Lower shell of a robotic mower, outdoors; 20,000 a year. It shifts ±5 fore and aft, and swings ±1° about the middle between its rear posts, to sense pushes, up to 90 N.

Datum: under the rear axle, y rearward, wheels standing at z 11, mm; x both sides.

- Rubber posts, neck 12.9 x 2.5, collars at (62, -240, 183.5), (92, 34, 213.5). Stop rings round the front pair: inner radius 17.5 at z 172. Guide walls inside the rear pair: x 79, y 25 to 43, up to z 219.5.
- Cover and panel, 3 thick, screwed from below; 8.4 bosses end at (58, -268, 184), (89, -198, 201), (104, -125, 211), (102, -8, 219), (100, 68, 220); (0, -326, 163), (28, -238, 194), (62, -205, 203), (60, -67, 227), (84, -72, 217), (66, 78, 222), (58, -89, 225).
- Cover's lower edge (y, z), 0.4 above the body's: (-330, 155.4), (-262, 176.4), (-175, 192.4), (-86, 197.4), (-62, 177.4).
- Wheels: diameter 200, x 136-168.
- Charging pins: diameter 8, x 30, z 128, 9 off line.
- Magnet 10 x 8: (0, -301, 159.5).
- Rain sensor's two wires, 1.4 thick: down from the panel at (±3, -289), clipped at (13, -320).
- Controls, reached from above: knob 67 at y -135; others x ±65, y ±35 and x ±43, y 50 to 95.
- Station wall: y -387.

ASA stands the sun, and moulding gives skirt, belly and a carrying deck in one skin. It is 3 mm thick, and 4 mm in the skirt, where the 2.2 mm grooves leave 1.8. Slides form the nose slots, the skirt's grooves and the wheel openings.

The deck lies 3.3 mm under the outer surface, so the 3 mm cover and panel rest over it with 0.3 to spare. Each of their bosses stands in a cup with a 2.5 mm floor, which the screw clamps. A large window in the deck opens the way to knob, keys and switch.

The posts snap through 13 mm holes. Round the front two, bells of 25 mm diameter reach down to z 172. There the ring is 17.5 - 12.5 = 5 mm away, so it ends the shell's travel and takes the 90 N. The rear cups, 25 mm too, slide along their guides with 0.5 to spare.

The wheel openings have a radius of 106: the wheel's 100, the 5 mm shift and 1 mm of air, of which the swing takes up to 0.4. The nose slots are 27 x 13 mm, which leaves the 8 mm pins about 9 to each side. The nose ends at y -380, 7 mm short of the station.

CAD program (CadQuery, mm):

```python
"""Body. The black lower shell: skirt with grooves, belly, and a sunken deck that carries cover and panel."""

import math
import cadquery as cq

DRAFT = 1.0
SIDES = (1, -1)
CLEAR = 4.4
BOSS = 8.4


def tan(degrees):
    return math.tan(math.radians(degrees))


def paired(*spots):
    """Each spot, and its twin across the middle plane."""
    return [(side * x, *rest) for x, *rest in spots for side in (SIDES if x else (1,))]


def whole(half):
    """A symmetric outline from its right half, given from front to rear."""
    return [*half, *((-x, *rest) for x, *rest in reversed(half) if x)]


def oblong(width, length, radius=0.0, x=0.0, y=0.0):
    return [(x + i * width / 2, y + j * length / 2, radius) for i, j in ((1, -1), (1, 1), (-1, 1), (-1, -1))]


def outline(corners, grow=0.0, z=0.0):
    """A closed wire through corners (x, y, radius), grown outward."""
    spots = [cq.Vector(c[0], c[1], z) for c in corners]
    turn = math.copysign(1, sum(a.cross(b).z for a, b in zip(spots, spots[1:] + spots[:1])))
    runs = []
    for k, corner in enumerate(corners):
        a, b = (spots[k] - spots[k - 1]).normalized(), (spots[(k + 1) % len(spots)] - spots[k]).normalized()
        bend = math.atan2(a.cross(b).z, a.dot(b))
        spot = spots[k] + cq.Vector(a.y + b.y, -a.x - b.x, 0) * (turn * grow / (1 + a.dot(b)))
        if len(corner) > 2 and corner[2]:
            radius = max(corner[2] + grow * math.copysign(1, bend * turn), 0.4)
            leg = radius * math.tan(abs(bend) / 2)
            middle = spot + (b - a).normalized() * (radius * (1 / math.cos(bend / 2) - 1))
            runs.append((spot - a * leg, middle, spot + b * leg))
        else:
            runs.append((spot,))
    edges = []
    for run, following in zip(runs, runs[1:] + runs[:1]):
        if len(run) == 3:
            edges.append(cq.Edge.makeThreePointArc(*run))
        if (following[0] - run[-1]).Length > 1e-6:
            edges.append(cq.Edge.makeLine(run[-1], following[0]))
    return cq.Wire.assembleEdges(edges)


def prism(corners, z0, z1, draft=0.0, grow=0.0):
    """The outline at z0, drawn to z1. It narrows on the way by the draft, or widens if that is negative."""
    if not draft:
        return cq.Solid.extrudeLinear(outline(corners, grow, z0), [], cq.Vector(0, 0, z1 - z0))
    return cq.Solid.makeLoft([outline(corners, grow, z0), outline(corners, grow - abs(z1 - z0) * tan(draft), z1)], True)


def across(corners, x0, x1, draft=0.0, grow=0.0):
    """A side view (y, z, radius) drawn along x."""
    return prism(corners, x0, x1, draft, grow).moved(cq.Location(cq.Plane.named("YZ")))


def along(corners, y0, y1, draft=0.0, grow=0.0):
    """A front view (x, z, radius) drawn along y."""
    return prism(corners, -y0, -y1, draft, grow).moved(cq.Location(cq.Plane.named("XZ")))


def turned(*corners):
    """A section (radius, z, corner radius) revolved about z."""
    section = outline(corners).moved(cq.Location(cq.Plane.named("XZ")))
    return cq.Solid.revolve(section, [], 360.0, cq.Vector(0, 0, 0), cq.Vector(0, 0, 1))


def peg(diameter, z0, z1, draft=0.0):
    """A round boss or hole of that diameter at z0, narrowing toward z1."""
    return turned((0, z0), (diameter / 2, z0), (diameter / 2 - abs(z1 - z0) * tan(draft), z1), (0, z1))


def twins(shape):
    return [shape, shape.mirror("YZ")]


def one(shape):
    return max(shape.Solids(), key=lambda solid: solid.Volume())


GROUND = 11  # the station's plate, on which the mower stands
WHEEL_D = 200
AXLE_Z = GROUND + WHEEL_D / 2
PIN_X = 30
PIN_Z = 128
SKIN = 3.0
SKIRT_Z = 63
ARCH_R = 106
ARCH_TIP_Z = 99
ROOF = [(-390, 146, 143), (-325, 180, 177), (-260, 203, 200), (-195, 219, 216), (-130, 229, 225), (-65, 236, 230), (0, 240, 233), (65, 240, 233), (130, 236, 229)]
FLANK = [
    ((0, -361, 100), (0, -359, 135), (0, -340, 172)),
    ((50, -356, 100), (48, -354, 138), (32, -334, 176)),
    ((90, -340, 100), (88, -338, 144), (56, -316, 184)),
    ((115, -303, 100), (113, -301, 157), (73, -286, 194)),
    ((129, -261, 100), (127, -260, 170), (86, -253, 204)),
    ((143, -214, 100), (141, -214, 179), (99, -208, 216)),
    ((155, -158, 100), (153, -158, 187), (109, -155, 224)),
    ((160, -100, 100), (158, -100, 191), (117, -100, 229)),
    ((159, -30, 100), (156, -30, 192), (124, -30, 232)),
    ((154, 40, 100), (149, 40, 192), (130, 40, 233)),
    ((143, 103, 100), (137, 99, 192), (122, 89, 234)),
    ((92, 120, 100), (90, 114, 192), (84, 102, 237)),
    ((30, 121, 100), (30, 115, 192), (30, 103, 240)),
]
PLAN = [(0, -380, 2, 8), (56, -374, 2, 8), (104, -357, 2, 9), (138, -331, 3, 9), (158, -294, 4, 7), (167, -236, 4, 6), (173, -172, 3, 8), (177, -105, 1, 13),
        (177.5, -30, 1, 14), (177.5, 45, 1, 14), (176, 115, 1, 14), (150, 165, 1, 14), (90, 186, 1, 14), (30, 188, 1, 14)]
LEDGE_Z, LEDGE_SLOPE = 111, 42
ARCH = [
    (183, [(-176, 50), (-160, 88), (-128, 102), (-110, 118), (-100, 154), (-78, 191), (-43, 214), (0, 221), (43, 208), (75, 181), (94, 144), (100, 100), (102, 50)]),
    (170, [(-196, 50), (-176, 98), (-138, 114), (-120, 128), (-108, 161), (-85, 200), (-48, 225), (0, 232), (52, 221), (92, 197), (107, 150), (112, 100), (114, 50)]),
    (146, [(-206, 50), (-186, 105), (-149, 124), (-131, 138), (-116, 169), (-90, 204), (-50, 225), (0, 231), (57, 226), (100, 208), (112, 154), (114.5, 100), (116, 50)]),
    (122, [(-216, 50), (-196, 112), (-160, 134), (-142, 148), (-125, 178), (-96, 209), (-52, 225), (0, 231), (59, 230), (102, 210), (113, 156), (116, 100), (118, 50)]),
    (95, [(-196, 50), (-176, 98), (-138, 114), (-120, 128), (-107, 160), (-79, 193), (-43, 210), (0, 215), (44, 210), (78, 188), (95, 150), (102, 100), (104, 50)]),
]
WAIST = [(-400, 128), (-330, 155, 200), (-262, 176, 400), (-175, 192, 600), (-86, 197), (-62, 177)]


def ring(spots, steps):
    """A smooth curve from the tail round the nose, closed straight across the tail."""
    way = cq.Vector((spots[1].x - spots[0].x) / steps[1], 0, 0)
    curve = cq.Edge.makeSpline(spots, tangents=[way, way], parameters=steps, scale=False)
    return cq.Wire.assembleEdges([curve, cq.Edge.makeLine(spots[-1], spots[0])])


def from_tail(half):
    return whole(half)[len(half):] + half


def run_round(spots):
    run = [0.0]
    for a, b in zip(spots, spots[1:]):
        run.append(run[-1] + (b - a).Length)
    return [length / run[-1] for length in run]


def outward(spots, rises):
    """The normal at each spot of a ring, where the surface rises from it along these ways."""
    return [(spots[(k + 1) % len(spots)] - spots[k - 1]).cross(rise).normalized() for k, rise in enumerate(rises)]


def roof(depth):
    """All under the roof, that far under the skin."""
    sections = []
    for k, (y, middle, side) in enumerate(ROOF):
        ahead, behind = ROOF[max(k - 1, 0)], ROOF[min(k + 1, len(ROOF) - 1)]
        sink = depth * math.hypot(1, (behind[1] - ahead[1]) / (behind[0] - ahead[0]))
        wide, top = 195 + depth, middle - sink
        edge = top - (middle - side) * (wide / 130) ** 2
        camber = cq.Edge.makeBezier([cq.Vector(wide, y, edge), cq.Vector(0, y, 2 * top - edge), cq.Vector(-wide, y, edge)])
        box = [cq.Vector(-wide, y, edge), cq.Vector(-wide, y, 30 - depth), cq.Vector(wide, y, 30 - depth), cq.Vector(wide, y, edge)]
        sections.append(cq.Wire.assembleEdges([camber, *(cq.Edge.makeLine(a, b) for a, b in zip(box, box[1:]))]))
    return cq.Solid.makeLoft(sections)


def trunk(depth):
    """Flanks and roof."""
    foot, waist, shoulder = ([cq.Vector(*spot) for spot in from_tail([row[k] for row in FLANK])] for k in range(3))
    under, over = (outward(waist, [b - a for a, b in zip(low, high)]) for low, high in ((foot, waist), (waist, shoulder)))
    rings = [
        [p - cq.Vector(n.x, n.y, 1) * depth for p, n in zip(foot, under)],
        [p - (a + b) * (depth / (1 + a.dot(b))) for p, a, b in zip(waist, under, over)],
        [(p + q) * 0.5 + n * (1.2 - depth) for p, q, n in zip(waist, shoulder, over)],
        [q + (q - p) * 0.25 - n * (depth + 1) for p, q, n in zip(waist, shoulder, over)],
    ]
    wires = [ring(spots, run_round(foot)) for spots in (*rings, [cq.Vector(p.x, p.y, 280) for p in rings[-1]])]
    # the rings between foot and top are not flat, so these lofts have no end faces
    bands = [cq.Solid.makeLoft(wires[first:last]) for first, last in ((0, 2), (1, 4), (3, 5))]
    faces = [cq.Face.makeFromWires(wires[0]), *(face for band in bands for face in band.Faces()), cq.Face.makeFromWires(wires[-1])]
    flanks = cq.Solid.makeSolid(cq.Shell.makeShell(faces))
    return one(flanks.intersect(roof(depth)).clean())


def plan_ring(z, grow, back=0):
    rows = from_tail(PLAN)
    spots = [cq.Vector(x, y, z) for x, y, *_ in rows]
    normals = outward(spots, [cq.Vector(0, 0, 1)] * len(spots))
    return ring([p + n * (grow - (z - SKIRT_Z) * tan(row[2]) - back * row[3]) for p, n, row in zip(spots, normals, rows)], run_round(spots))


def sides(depth):
    """The drafted faces of skirt and arches."""
    return cq.Solid.makeLoft([plan_ring(40 - depth, -depth), plan_ring(245, -depth)])


def arch(depth):
    sections, steps = [], run_round([cq.Vector(y, z, 0) for y, z in ARCH[1][1]])
    for x, line in ARCH:
        spots = [cq.Vector(x - depth * (0.55 if x > 150 else 0.2 if x > 100 else -0.5), y, z) for y, z in line]
        ways = [(spots[min(k + 1, len(spots) - 1)] - spots[max(k - 1, 0)]).normalized() for k in range(len(spots))]
        spots = [p + cq.Vector(0, w.z, -w.y) * depth for p, w in zip(spots, ways)]
        spots[0].z = spots[-1].z = line[0][1] - depth
        sections.append(cq.Wire.assembleEdges([cq.Edge.makeSpline(spots, parameters=steps), cq.Edge.makeLine(spots[-1], spots[0])]))
    return cq.Solid.makeLoft(sections, True)


def under_waist(lift):
    """All under the seam between body and cover."""
    return across([(y, z + lift, *rest) for y, z, *rest in WAIST] + [(WAIST[-1][0], 20 + lift), (WAIST[0][0], 20 + lift)], -200, 200)


def lower(depth):
    """What the body is cut from: skirt, ledge, belly and the fronts of the arches, up to the seam."""
    reach = lambda z: (LEDGE_Z - z) / tan(LEDGE_SLOPE) - depth / math.sin(math.radians(LEDGE_SLOPE))
    ledge = cq.Solid.makeLoft([plan_ring(z, reach(z)) for z in (95, 130 - depth)]).fuse(prism(oblong(500, 900), 55 - depth, 95))
    belly = cq.Solid.makeLoft([plan_ring(z, -depth, 1) for z in (90, 215)])
    skirt = one(ledge.fuse(*twins(arch(depth))).intersect(sides(depth * 4 / 3)).clean())
    return one(skirt.fuse(belly).intersect(under_waist(-depth)).clean())


def wheel_opening(grow=0.0, reach=210):
    """The side view of both arches."""
    front = [(-ARCH_R, AXLE_Z + ARCH_R, ARCH_R - 1), (-ARCH_R, 92, 60), (-98, 76, 8), (-112, SKIRT_Z - 3, 6), (-130, SKIRT_Z - 4), (-130, 10)]
    return across([*front, (140, 10), (140, ARCH_TIP_Z), (ARCH_R - 4, ARCH_TIP_Z), (ARCH_R - 8, AXLE_Z + ARCH_R + 2, ARCH_R - 10)], -reach, reach, grow=grow)


DECK = SKIN + 0.3  # the body runs on under cover and panel
DECK_PLAN = whole([(190, -395), (190, -93), (138, -93), (113, -55), (116, 20), (114, 62, 20), (100, 86, 12), (50, 92)])
DECK_WINDOW = whole([(49, -222, 8), (49, -195, 4), (71, -178, 10), (71, -102, 4), (49, -99, 3), (49, -57, 3), (72, -54, 4), (76, -20), (72, 46), (50, 58), (50, 140)])
COVER_SCREWS = paired((58, -268, 184), (89, -198, 201), (104, -125, 211), (102, -8, 219), (100, 68, 220))
PANEL_SCREWS = paired((0, -326, 163), (28, -238, 194), (62, -205, 203), (60, -67, 227), (84, -72, 217), (66, 78, 222))
SHELF_SCREWS = paired((58, -89, 225))
POST_SOCKETS = paired((62, -240, 186), (92, 34, 216))
CUP_FLOOR, POST_NECK, SOCKET_D, BELL_Z = 2.5, 13, 25, 172  # the front sockets reach down as bells
GROOVES = [(104, -205), (93, -197), (82, -189), (71, -181)]  # height and rear end
GROOVE_W, GROOVE_DEPTH, GROOVE_FROM_X = 4.5, 2.2, 62
PIN_SLOT = (28, 14)
BUMP_MAGNET = (0, -301, 159.5)
MAGNET_BOSS = 13.4
RAIN_WAY, RAIN_CLIP = oblong(24, 14, 4, y=-285), (13, -320, 161)  # the rain lead passes the deck, and is clipped under it
MAGNET_D, MAGNET_H = 10, 8  # N42


def top_of(skin, x, y):
    """The skin's highest point over x, y, and its normal there."""
    line = cq.Edge.makeLine(cq.Vector(x, y, 0), cq.Vector(x, y, 400))
    spot = max((vertex.Center() for vertex in line.intersect(skin).Vertices()), key=lambda hit: hit.z)
    face = skin.facesIntersectedByLine((x, y, 400), (0, 0, 1))[0]
    return spot, face.normalAt(spot)


def up_to(boss, x, y, skin):
    """A boss that ends at this skin, on a face that lies as the skin does over x, y."""
    spot, normal = top_of(skin, x, y)
    above = cq.Workplane(cq.Plane(origin=spot, normal=normal)).rect(200, 200).extrude(100)
    return one(boss.translate(cq.Vector(x, y, 0)).cut(above.val()))


def hanging(spots, diameter, depth, drop=0.0):
    """Drafted bosses from each spot up into the roof."""
    skin = roof(depth)
    return [up_to(peg(diameter, z - drop, z + 40, -DRAFT), x, y, skin) for x, y, z in spots]


def body_cups(depth=DECK + SKIN / 2):
    bells = hanging(POST_SOCKETS[:2], SOCKET_D, depth, POST_SOCKETS[0][2] - BELL_Z)
    return hanging(COVER_SCREWS + PANEL_SCREWS + SHELF_SCREWS, BOSS + 5.6, depth, CUP_FLOOR) + hanging(POST_SOCKETS[2:], SOCKET_D, depth, CUP_FLOOR) + bells


def magnet_seat(core):
    """The seat of a glued magnet, and the cored hole over it."""
    r = MAGNET_D / 2
    return turned((0, 0), (r + 0.4, 0), (r + 0.08, 0.5), (r + 0.08, MAGNET_H), (r - 0.6, MAGNET_H), (r - 0.9, core), (0, core))


def rain_clip():
    """A tab under the deck, whose slot grips the two wires one over the other."""
    x, y, z = RAIN_CLIP
    slot = along([(x + u, z + v) for u, v in whole([(1.4, -0.1), (0.7, 1.2), (0.7, 5)])], y - 3, y + 3)
    return up_to(prism(oblong(8, 2), z, z + 30, -DRAFT), x, y, trunk(DECK + SKIN / 2)).cut(slot)


def pin_slots(y0=-390, y1=-358, grow=0.0):
    return [along(oblong(*PIN_SLOT, 4, x, PIN_Z), y0, y1, 1, grow) for x, _ in paired((PIN_X, 0))]


body = lower(0).fuse(one(trunk(DECK).intersect(prism(DECK_PLAN, 110, 250)).clean())).clean()
body = body.cut(one(lower(SKIN).fuse(trunk(DECK + SKIN)))).clean()
body = body.cut(wheel_opening(), prism(oblong(600, 900), 0, SKIRT_Z), prism(DECK_WINDOW, 190, 260)).clean()

bands = [across(oblong(200, GROOVE_W, 0, end - 100, z), GROOVE_FROM_X, 190) for z, end in GROOVES]
groove_floor = sides(GROOVE_DEPTH)
body = body.cut(*[shape for band in bands for shape in twins(one(band.cut(groove_floor)))], *pin_slots()).clean()

body = body.fuse(*body_cups(), *hanging([BUMP_MAGNET], MAGNET_BOSS, DECK + SKIN / 2), rain_clip()).clean()

holes = [
    turned((0, -5), (CLEAR / 2, -5), (CLEAR / 2, 0), (BOSS / 2 + 0.3, 0), (BOSS / 2 + 0.8, 26), (0, 26)).translate(cq.Vector(*spot))
    for spot in COVER_SCREWS + PANEL_SCREWS + SHELF_SCREWS
]
holes += [
    turned((0, -3.5), (POST_NECK / 2 + 1.5, -3.5), (POST_NECK / 2, -2), (POST_NECK / 2, 0), (10, 0), (10.5, 26), (0, 26)).translate(cq.Vector(*spot))
    for spot in POST_SOCKETS
]
holes += [peg(SOCKET_D - 4.2, BELL_Z, z - CUP_FLOOR, DRAFT).translate(cq.Vector(x, y, 0)) for x, y, z in POST_SOCKETS[:2]]
holes.append(magnet_seat(30).translate(cq.Vector(*BUMP_MAGNET)))
holes.append(prism(RAIN_WAY, 175, 210))
body = body.cut(*holes).clean()

result = cq.Workplane(obj=body)
```
